This straight guide fills the 340 mm between two castings in the side frame of an outdoor roller awning, and a wheel on the awning's front bar runs along it; 16,000 are needed a year. Measured inboard from the frame's outer face, each casting is 45 mm wide, 25 mm deep and grooved 8 × 1.5 mm along one edge at 12.5 mm (13 mm deep and plain at the wall), and sends in a tongue 45 mm long and 38.4 mm wide that lies from 2.2 to 13 mm, with a 4.2 mm hole in its inboard face 22 mm from the joint. The wheel's 36 mm flange lies from 19.6 to 21.6 mm and must not come out, its 30 mm tread lies from there to 27.1 mm, and the guide bears 104 N end to end and 18.5 N of wind across one end while the other is held.

The guide must hold two tongues and keep a flanged wheel captive along its whole length, so one constant section does both jobs. It is extruded in 6063-T6, sawn, drilled and powder coated.

The outside is 45 × 25 mm, flush with the castings. A closed cavity, 39 × 11.5 mm, takes the tongues with 0.6 mm of play across and 0.7 mm in depth. A 1.5 mm web divides it from the track. The track is 39 mm wide behind two lips that stand 31 mm apart: the tread has 1 mm of play, and the flange laps each lip by 2.5 mm and runs 0.9 mm behind it.

Outer skin and web are 1.5 mm and the side walls 3 mm, or 1.5 mm at their grooves. Bending and end load together give about 18.5 × 340/3,370 + 104/263 = 2.3 MPa. The 8 mm groove runs along both edges, so a length fits either way round. A 4.2 mm hole in the web, 22 mm from each end, takes a blind rivet into the tongue.

The model, in CadQuery:

```python
"""Sloping guide."""

import cadquery as cq

SLOPE_GUIDE_L = 340
GUIDE_W, GUIDE_D = 45, 25
GUIDE_SKIN, GUIDE_SIDE = 1.5, 3
CAVITY_TOP = 13
TRACK_FLOOR = CAVITY_TOP + GUIDE_SKIN
LIP_Z = 22.5
TRACK_GAP = 31
BAND_W, BAND_DEPTH = 8, 1.5  # shallow groove along both edges
RIVET_AT = 22  # from a guide's end, inside the track
RIVET_HOLE = 4.2


def guide_profile(length):
    """A closed cavity for the tongues behind a lipped track for the slider."""
    inside = GUIDE_W - 2 * GUIDE_SIDE
    profile = (
        cq.Workplane("XZ")
        .center(0, GUIDE_D / 2)
        .rect(GUIDE_W, GUIDE_D)
        .extrude(-length)
        .edges("|Y")
        .fillet(1)
    )
    for width, low, high in ((inside, GUIDE_SKIN, CAVITY_TOP), (inside, TRACK_FLOOR, LIP_Z), (TRACK_GAP, LIP_Z, GUIDE_D)):
        profile = profile.cut(
            cq.Workplane("XZ").center(0, (low + high) / 2).rect(width, high - low).extrude(-length)
        )
    profile = profile.cut(
        cq.Workplane("XZ")
        .pushPoints([(-GUIDE_W / 2, GUIDE_D / 2), (GUIDE_W / 2, GUIDE_D / 2)])
        .rect(2 * BAND_DEPTH, BAND_W)
        .extrude(-length)
    )
    lips = cq.selectors.BoxSelector(
        (-inside / 2 - 0.1, 0, LIP_Z - 0.1), (inside / 2 + 0.1, length, GUIDE_D + 0.1)
    )
    return profile.edges("|Y").edges(lips).fillet(0.5)


length = SLOPE_GUIDE_L

rivet_holes = (
    cq.Workplane("XY", origin=(0, 0, CAVITY_TOP))
    .pushPoints([(0, RIVET_AT), (0, length - RIVET_AT)])
    .circle(RIVET_HOLE / 2)
    .extrude(GUIDE_SKIN)
)

result = guide_profile(length).cut(rivet_holes)
```
